One bracket ties a small servo, its tendon spool and two sheath ends into a drive that is exchanged as a unit. The datum is the servo's axis on its mounting face: y up, z outward, in mm.
- Servo: 20 wide, y -9.5 to 24.5, 9.0 boss on the axis, M2 threads at (8, -6.5) and (-8, 21.5).
- Spool: radius 5.8, z 3.8 to 18.2. Its 8 mm journal runs in a 12 x 3.5 bearing with a 0.8 flange on the outside, from z 18.5.
- Tendons run upward at x -3.65, z 9.5 and x 3.65, z 16. The first sheath has a 2.5 ferrule; the second ends in an M4 adjuster, locked by an M3 set screw from outside.
- Frame: outer face at z 6.7, window 21.8 wide, sill at y -11.1, M3 nut at y -16.
- Up to 190 N in a tendon.
- 1,500 a year.

The spool pulls up with the same force that the sheath pushes down, so one solid piece should join them and keep that load off the frame. Seen from the side, all the functions lie in one profile: foot, 2 mm servo plate, 6 mm bridge for the sheaths, and an ear for the spool's bearing. At 1,500 a year an extrusion die pays for itself, and 6061 slices are then sawn and milled to 21 mm width.

The servo's pilot, 9.02 mm, and the bearing's seat, 11.99 mm, are bored in line, so no spool depends on how the frame was cut. The ear is 2.7 mm thick, the bearing's width without its flange. The adjuster has thread through the whole 6 mm of the bridge.

The foot stands on the sill and steps outward by 6.7 mm to lie on the frame's outer face. Its one screw is therefore reached from outside.

The model, in build123d:

```python
"""Digit bracket."""

import math
from build123d import *

SERVOS = {"Digit": (20, 34, 23, 9.5, [(8, -6.5), (-8, 21.5)]),                          # width, length, height, output from the end, M2 holes
          "Wrist": (25, 45, 35, 10, [(-10, -7), (10, -7), (-10, 31), (10, 31)])}
SERVO_PILOT = 9
PILOT_PLAY = 0.02
SPLINE_AT = 3.5
SPLINE_L = 4
SPOOL_SIZES = {"Digit": (5.8, 2.65, 3.8, 2.8), "Wrist": (8.5, 3.6, 5.4, 4)}             # radius of the flanges; widths of a groove, the middle flange and a knot's pocket
SPOOL_SEAT = 3.7
SPOOL_SHOULDER = 14.4
SPOOL_CHEEK = 0.9
SPOOL_RISE = SPLINE_AT + SPLINE_L - SPOOL_SEAT        # a spool is screwed down on the spline's end face, clear of the shaft's step
SPOOL_BEARINGS, BEARING_FLANGE = {"Digit": (8, 12, 3.5, 13.6), "Wrist": (12, 18, 4, 19.5)}, 0.8   # MF128 and F6701; a spool passes through its bearing's seat
BRACKETS = {"Digit": (21, 7.5, 16, 3.65), "Wrist": (26, 10.2, 18, 6)}                   # width of the plate, radius of the ear, top of the bridge, offset of the sheaths
PLATE_T, BRIDGE_UNDER, EAR_AT = 2, 10, SPOOL_RISE + SPOOL_SHOULDER + 0.3
FOOT_UNDER, FOOT_STEP, FOOT_SCREW, FOOT_TOE = -11, 6.7, -16, -19.5                      # a bracket's foot stands on its window's sill and reaches round to the frame's outer face
FOOT_W = {"Digit": 9, "Wrist": 14}
SET_SCREW_DROP = 3
SEAT_D = 2.6
SEAT_L = 4
ROPE_HOLE = 1.4                                       # behind a seat; a digit's liner runs on to its end
LEAD = 0.3
ADD, CUT, KEEP = Mode.ADD, Mode.SUBTRACT, Mode.INTERSECT
X, Y, Z = Vector(1, 0, 0), Vector(0, 1, 0), Vector(0, 0, 1)
SIDES = (-1, 1)


def tan(angle):
    return math.tan(math.radians(angle))


def facing(at, way):
    return Plane(origin=Vector(at), z_dir=Vector(way)).location


def rod(a, b, d, mode=ADD):
    a, b = Vector(a), Vector(b)
    add(Solid.make_cylinder(d / 2, (b - a).length, Plane(a, z_dir=b - a)), mode=mode)


def outline(points):
    """A face through corners (u, v) or, rounded, (u, v, radius)."""
    face = Face(Wire.make_polygon([p[:2] for p in points]))
    for p in points:
        if len(p) == 3:
            face = face.fillet_2d(p[2], [min(face.vertices(), key=lambda v: math.dist((v.X, v.Y), p[:2]))])
    return face


def pad(w, h, r, u=0, v=0):
    return outline([(u + a * w / 2, v + b * h / 2, r) for a, b in ((-1, -1), (1, -1), (1, 1), (-1, 1))])


def both_sides(half):
    return half + [(-p[0], *p[1:]) for p in half[::-1] if p[0]]


def prism(face, axis, a, b, mode=ADD, at=Location()):
    """Extrudes a face drawn in (y, z), (x, z) or (x, y) from a to b along the axis X, Y or Z."""
    plane = Plane.YZ if axis is X else Plane.XZ if axis is Y else Plane.XY
    add(at * Solid.extrude(Pos(axis * a) * (plane * face), axis * (b - a)), mode=mode)


def turned(profile, at=(0, 0, 0), way=Z, mode=ADD, frame=Location()):
    """Revolves corners (radius, height[, rounding]) about the line through at along way."""
    add(frame * facing(at, way) * Solid.revolve(Plane.XZ * outline(profile), 360, Axis.Z), mode=mode)


def hole(at, way, d, deep, point=False, lead=0.0, frame=Location()):
    """A hole into the face at at; point: it ends in the drill's cone; lead: its mouth is chamfered."""
    mouth = [(d / 2 + lead, 0), (d / 2, lead)] if lead else [(d / 2, 0)]
    turned([(0, 0), *mouth, (d / 2, deep), (0, deep + point * d / 2 / tan(59))], at, way, CUT, frame)


def drill(ways, stock=0.0, mode=CUT):
    """ways: start, end and diameter of straight holes."""
    for a, b, d in ways:
        rod(a, b, d - stock, mode)


def seat_ways(mouth, toward, reach, behind=2):
    """A sheath's seat with the room behind its mouth, and the tendon's hole beyond it."""
    mouth, way = Vector(mouth), (Vector(toward) - Vector(mouth)).normalized()
    return [(mouth - way * behind, mouth + way * SEAT_L, SEAT_D), (mouth + way * SEAT_L, mouth + way * reach, ROPE_HOLE)]


def spool_grooves(kind):
    """The middles of the inner and the outer groove along a spool."""
    _, wide, middle, _ = SPOOL_SIZES[kind]
    outer = SPOOL_SHOULDER - SPOOL_CHEEK - wide / 2
    return outer - wide - middle, outer


def sheath_seats(kind):
    """Where the fixed seat and the adjuster stand on a bracket's bridge, each over its groove."""
    *_, top, offset = BRACKETS[kind]
    return [Vector(s * offset, top, SPOOL_RISE + g) for s, g in zip(SIDES, spool_grooves(kind))]


def ear_face(kind):
    return EAR_AT + SPOOL_BEARINGS[kind][2] - BEARING_FLANGE


def bracket_section():
    """The extrusion's section: foot, plate, bridge and ear. It has the sizes of the larger bracket for a wrist servo, which is cut from it too; this one is milled down from it."""
    (_, r, top, _), (_, length, _, nose, _) = BRACKETS["Wrist"], SERVOS["Wrist"]
    tail, face, step = length - nose, ear_face("Wrist"), FOOT_UNDER + PLATE_T
    return [(FOOT_UNDER, 0), (tail, 0), (tail, PLATE_T), (top, PLATE_T), (top, face), (-r, face), (-r, EAR_AT), (BRIDGE_UNDER, EAR_AT), (BRIDGE_UNDER, PLATE_T),
            (step, PLATE_T), (step, FOOT_STEP + PLATE_T), (FOOT_TOE, FOOT_STEP + PLATE_T), (FOOT_TOE, FOOT_STEP), (FOOT_UNDER, FOOT_STEP)]


def bracket_ways(kind):
    seat = sheath_seats(kind)[0]
    return seat_ways(seat, seat - Y, seat.Y - BRIDGE_UNDER + 0.5)


kind = "Digit"

(wide, r, top, _), (_, length, _, nose, holes) = BRACKETS[kind], SERVOS[kind]
face, adjuster, foot = ear_face(kind), sheath_seats(kind)[1], FOOT_W[kind] / 2
with BuildPart() as bracket:
    prism(pad(wide, length - nose - FOOT_UNDER, 2, 0, (length - nose + FOOT_UNDER) / 2), Z, 0, PLATE_T)
    prism(outline(both_sides([(r, -r, r - 0.01), (r, top)])), Z, PLATE_T, face)
    prism(outline(both_sides([(foot, FOOT_TOE, 4), (foot, FOOT_UNDER + PLATE_T)])), Z, 0, FOOT_STEP + PLATE_T)
    prism(outline(bracket_section()), X, -wide / 2, wide / 2, KEEP)
    hole((0, 0, 0), Z, SERVO_PILOT + PILOT_PLAY, PLATE_T, lead=LEAD)
    hole((0, 0, face), -Z, SPOOL_BEARINGS[kind][1] - 0.01, face - EAR_AT, lead=LEAD)
    for u, v in holes:
        hole((u, v, 0), Z, 2.4, PLATE_T)
    hole((0, FOOT_SCREW, FOOT_STEP), Z, 3.4, PLATE_T)
    drill(bracket_ways(kind))
    hole(adjuster, -Y, 4, top - BRIDGE_UNDER)
    hole(adjuster - Y * SET_SCREW_DROP, Z, 3, face - adjuster.Z)                         # the adjuster's set screw

result = bracket.part
```
